Three electronic units hang under a drone's equipment bay and need a cover. Datum: centre of the bay's underside, y rearward, z up.

- Units 44 wide, 52 long, 18 deep, centred at y -88, 0 and 88. The front one has a radio aerial 18 long below it, which must work through the cover.
- Lugs on the bay reach x ±29.8, with screw holes for 2.9 mm tapping screws at y ±100, z -6.
- Brackets stand at both ends from y ±122.
- Two leg beams, 26 wide and 10 deep, cross at y ±48.
- An eye for the water hose, 36 wide in x and 8 thick in y, hangs from the rear beam down to z -46; the hose's sling must reach it.
- A lance, 25 thick, runs along y below the cover, its top at z -62.5; two thumb screws hold it.
- Water drips in from the bay and must leave.
- It comes off for service with a screwdriver.
- 60 a year.

The aerial rules out metal or carbon, and 60 a year rules out a mould, so the cover is sintered in PA12. It is a trough with 2 mm walls, 64 mm wide and 242 mm long, which leaves 1 mm to the brackets at each end. Sintering holds about 0.3%, or 0.7 mm on this length, so with only 0.2 mm at each end a cover could come out longer than the 244 mm between the brackets.

It is 45 mm deep, so the aerial, ending 36 mm down, clears the floor by 7 mm. Below 28 mm the sides slope in to a 24 mm wide floor, where the units no longer need the width. Three ribs along each slope stiffen the thin wall.

The sides are notched 27 mm wide and 14 mm deep for the leg beams. A 40 x 24 mm opening, cut through the floor and into both slopes, lets the sling reach the eye. Two 3 mm drains empty the ends. Four side screws in 3.8 mm holes hold it; the wide holes take up the print's tolerance. The lance leaves only 17.5 mm under the floor, and the cover must drop 46 mm to pass the eye, so the sling is unhooked and the lance taken off by its thumb screws first.

The part in CadQuery (millimetres):

```python
"""Keel. Covers the converters and the termination unit, and drops off by its four screws once the lance is off."""

import cadquery as cq

BAY_Y = 122
SKIN = 2
PRINT_HOLE = 3.8  # for 3 mm screws that stand far apart in printed pieces
KEEL_W, KEEL_SIDE, KEEL_LOW = 64, -28, -45
KEEL_SCREW = (100, -6)
LEG_Y = 48
YOKE_W = 26
YOKE_T = 10
HOSE_EYE = 36


def both_sides(half):
    """The points of an outline that is symmetric about x = 0."""
    return [*half, *[(-x, y) for x, y in reversed(half) if x]]


length = BAY_Y - 1  # half the keel's; sintering varies by 0.7 mm on the whole

outside = (
    cq.Workplane("XZ")
    .polyline(both_sides([(KEEL_W / 2, 0), (KEEL_W / 2, KEEL_SIDE), (12, KEEL_LOW)]))
    .close()
    .extrude(length, both=True)
)
inside = (
    cq.Workplane("XZ")
    .polyline(both_sides([(KEEL_W / 2 - SKIN, 0), (KEEL_W / 2 - SKIN, KEEL_SIDE + 1), (11.3, KEEL_LOW + SKIN)]))
    .close()
    .extrude(length - SKIN, both=True)
)
ribs = (
    cq.Workplane("XZ")
    .pushPoints([
        (side * (KEEL_W / 2 - f * (KEEL_W / 2 - 12)), KEEL_SIDE + f * (KEEL_LOW - KEEL_SIDE) - 1)
        for side in (-1, 1)
        for f in (0.2, 0.5, 0.8)
    ])
    .rect(2, 4)
    .extrude(length - 12, both=True)
)
screws = (
    cq.Workplane("YZ")
    .pushPoints([(side * KEEL_SCREW[0], KEEL_SCREW[1]) for side in (-1, 1)])
    .circle(PRINT_HOLE / 2)
    .extrude(KEEL_W, both=True)
)
yokes = (
    cq.Workplane("XY")
    .pushPoints([(0, -LEG_Y), (0, LEG_Y)])
    .rect(KEEL_W + 2, YOKE_W + 1)
    .extrude(-YOKE_T - 4)
)
drains = (
    cq.Workplane("XY", origin=(0, 0, KEEL_LOW))
    .pushPoints([(0, -100), (0, 100)])
    .circle(3 / 2)
    .extrude(SKIN)
)
# the hose's sling reaches its eye here
sling = (
    cq.Workplane("XY", origin=(0, LEG_Y, KEEL_LOW - 3))
    .rect(HOSE_EYE + 4, YOKE_W - 2)
    .extrude(KEEL_SIDE - KEEL_LOW + 3)
    .edges("|Z")
    .fillet(4)
)

result = outside.cut(inside).union(ribs).cut(screws).cut(yokes).cut(drains).cut(sling)
```
